- Joins a skip's front wall to its tipping hinge; one stands on each side of the carrier.
- Datum: hinge axis, x to the rear, z up, skip level.
- The wall's outer face runs from (250, -136) at the floor to (-229, 378) at the lip. A cross beam, 30 mm high, lies on it 26 mm short of the lip.
- The hinge pin is 30 mm, in a collar 50 mm outside.
- The tip cylinder's 30 mm pin, at (116, -88), sits between two inner lugs and must go in from the side, past this part.
- A 12 mm lock pin passes at (34, -89).
- The carrier's outer faces are 119 mm from the middle plane.
- Load: 34 kN at each hinge collar.
- Yearly quantity 300; outdoors.

Each rib takes 34 kN from one pin and must spread it along a thin wall. A plate on edge, welded along almost the whole wall from the floor to the cross beam, gives the longest weld. It is 10 mm S355, laser cut.

The hinge hole is 50.3 mm, so the collar drops in before welding. At least 30 mm of plate stays all round it. Even if the pin pulled straight at the nearest edge, shear would be 34,000 / (2 × 30 × 10) = 57 MPa.

The hole at the cylinder's pin is 34 mm. It carries nothing; the 30 mm pin just passes through it at assembly. The lock pin has a 12.5 mm hole. Towards the lip the plate narrows to the beam's height, because the load has gone into the wall by then. Near the top a 9 mm slot lies across the plate's outer edge, so it comes out as an open notch, about 8 mm deep, with 51 mm of plate left between it and the wall. No neighbour uses it and it only weakens the edge, so it can be left out.

CAD program (build123d, mm):

```python
"""Skip rib."""

import math
from build123d import *

FIT_UP = 0.3  # play of a boss in the hole that it is welded into
PIN_D = 30
COLLAR_D = 50
CHEEK_T = 10
LOCK_HOLE = 12.5
RIM_SLOPE = 8
RIM = 408
SKIP_FLOOR = -136
SKIP_KNEE = 250
SKIP_LIP = -174
TIP_EYE = (116, -88)
LOCK_RING = (34, -89)
BEAM_H = 30
SKIP_RIB = [(-205, 264, 20), (-140, 196), (-137, 192, 2), (-185, 182, 4), (-174, 136, 10), (-132, 79, 100), (22, -118, 26), (124, -116, 40)]
RIB_SLOT = ((-178, 236), 22, 9, 4, 100)


def polar(centre, radius, angle):
    return (centre[0] + radius * math.cos(math.radians(angle)), centre[1] + radius * math.sin(math.radians(angle)))


def heading(a, b):
    return math.degrees(math.atan2(b[1] - a[1], b[0] - a[0]))


def swung(point, angle, to=(0, 0)):
    """A point turned about the origin and then carried to a place; a corner keeps its radius."""
    return (*polar(to, math.hypot(*point[:2]), heading((0, 0), point) + angle), *point[2:])


def toward(a, b, length):
    return polar(a, length, heading(a, b))


def contour(corners):
    """A closed outline of straight edges, with each corner rounded to its radius."""
    ends = []
    for before, corner, after in zip([corners[-1], *corners], corners, [*corners[1:], corners[0]]):
        radius, turn = corner[2] if len(corner) > 2 else 0, turn_at([before, corner, after], 1)
        setback = radius * math.tan(math.radians(abs(turn) / 2))
        ends.append((toward(corner, before, setback), toward(corner, after, setback), math.copysign(radius, -turn)))
    with BuildSketch() as face:
        with BuildLine():
            for (start, end, radius), (following, *_) in zip(ends, ends[1:] + ends[:1]):
                if radius:
                    RadiusArc(start, end, radius)
                Line(end, following)
        make_face()
    return face.sketch


def blank(outline, holes=(), windows=(), plane=Plane.XZ):
    """The sketch of a plate: its outline, less round holes (centre, diameter) and windows."""
    with BuildSketch(plane) as sketch:
        add(contour(outline))
        for window in windows:
            add(contour(window), mode=Mode.SUBTRACT)
        for centre, d in holes:
            with Locations(centre):
                Circle(d / 2, mode=Mode.SUBTRACT)
    return sketch.sketch


def oblong(centre, length, width, radius=0, angle=0):
    return [swung((a * length / 2, b * width / 2, radius), angle, centre) for a, b in ((-1, -1), (1, -1), (1, 1), (-1, 1))]


def turn_at(path, k):
    return (heading(path[k], path[k + 1]) - heading(path[k - 1], path[k]) + 180) % 360 - 180 if 0 < k < len(path) - 1 else 0


COLLAR_HOLE = COLLAR_D + FIT_UP


def from_rim(point):
    """Along and square to the rim, to along and square to the floor."""
    return swung(point, RIM_SLOPE)


LIP = from_rim((SKIP_LIP, RIM - 2))
KNEE = (SKIP_KNEE, SKIP_FLOOR)
WALL_ANGLE = heading(KNEE, LIP)
BEAM_RUN = math.dist(KNEE, LIP) - 26  # a beam behind the lip ties the ribs to the sides


def on_wall(run, off=0):
    """A point so far up the front wall from the floor, and so far outside it."""
    return polar(polar(KNEE, run, WALL_ANGLE), off, WALL_ANGLE + 90)


with BuildPart() as rib:
    extrude(blank([on_wall(BEAM_RUN), on_wall(BEAM_RUN, BEAM_H), *SKIP_RIB, on_wall(6)], [((0, 0), COLLAR_HOLE), (LOCK_RING, LOCK_HOLE), (TIP_EYE, PIN_D + 4)], [oblong(*RIB_SLOT)]), amount=CHEEK_T / 2, both=True)

result = rib.part
```
